Grit from old pipes must stop here, before it reaches a bath spout's mouth. Catch every grain above 1.5 mm, and lose little pressure beside the Ø4.8 mm orifice just upstream, which passes about 20 l/min.

The part stands on the flat floor of a holder; measure from that floor. Two hooks lie over it at 5.2 mm, with 14 mm between their uprights. Their lips are 10.2 mm apart but open to a round seat of Ø11 mm in the middle. The part enters sideways between them, must click into that seat, and comes out the same way by hand.

Water enters through the floor and pushes the part against the hooks. Beyond them it passes a throat of Ø14.5 mm, which starts 7.8 to 12.8 mm from the floor, into a long channel 16 mm wide. Expect 70 °C and regular descaling. We build 20,000 spouts a year, with one in each.

A thimble with slots in its side keeps the grit inside, where it leaves with the part. The base, 13.8 mm across and 5 mm high, slides under the hooks with 0.2 mm of play. The thimble starts at 10.8 mm, so it clicks past the 10.2 mm lips with 0.3 mm of give on each side.

Eight slots, 1.2 mm wide at the base and slightly narrower toward the tip, stop a 1.5 mm grain. They are open over about 14 mm of height and give roughly 105 mm², more than five times the orifice's 18 mm². Finer sand passes; that is the price of moulding the sieve in one piece.

It is acetal, moulded in a two-plate tool. The thimble tapers by 3° so that ribs on the core can shut firmly against the cavity and form the slots without slides. At 22 mm long it reaches through the throat, with nearly 2 mm of room round it.

CAD program (CadQuery, mm):

```python
"""Strainer."""

from math import radians, tan
import cadquery as cq

BASE_D, BASE_T = 13.8, 5
THIMBLE_L, THIMBLE_D, THIMBLE_WALL, THIMBLE_TAPER = 22, 10.8, 1.1, 3
SIEVE_SLOTS, SIEVE_W = 8, 1.2


def thimble():
    """The strainer's outside."""
    base = cq.Workplane("XY").circle(BASE_D / 2).extrude(BASE_T, taper=0.5)
    tip = (
        cq.Workplane("XY")
        .workplane(offset=BASE_T)
        .circle(THIMBLE_D / 2)
        .extrude(THIMBLE_L - BASE_T, taper=THIMBLE_TAPER)
    )
    return base.union(tip).faces(">Z").edges().fillet(1)


cavity = (
    cq.Workplane("XY")
    .circle(THIMBLE_D / 2 - THIMBLE_WALL + BASE_T * tan(radians(THIMBLE_TAPER)))
    .extrude(THIMBLE_L - THIMBLE_WALL, taper=THIMBLE_TAPER)
)
strainer = thimble().cut(cavity)

slot = (
    cq.Workplane("XY")
    .rect(THIMBLE_D, SIEVE_W)
    .extrude(THIMBLE_L - 2 * THIMBLE_WALL, taper=0.5)
)
for i in range(SIEVE_SLOTS // 2):
    strainer = strainer.cut(slot.rotate((0, 0, 0), (0, 0, 1), i * 360 / SIEVE_SLOTS))

result = strainer
```
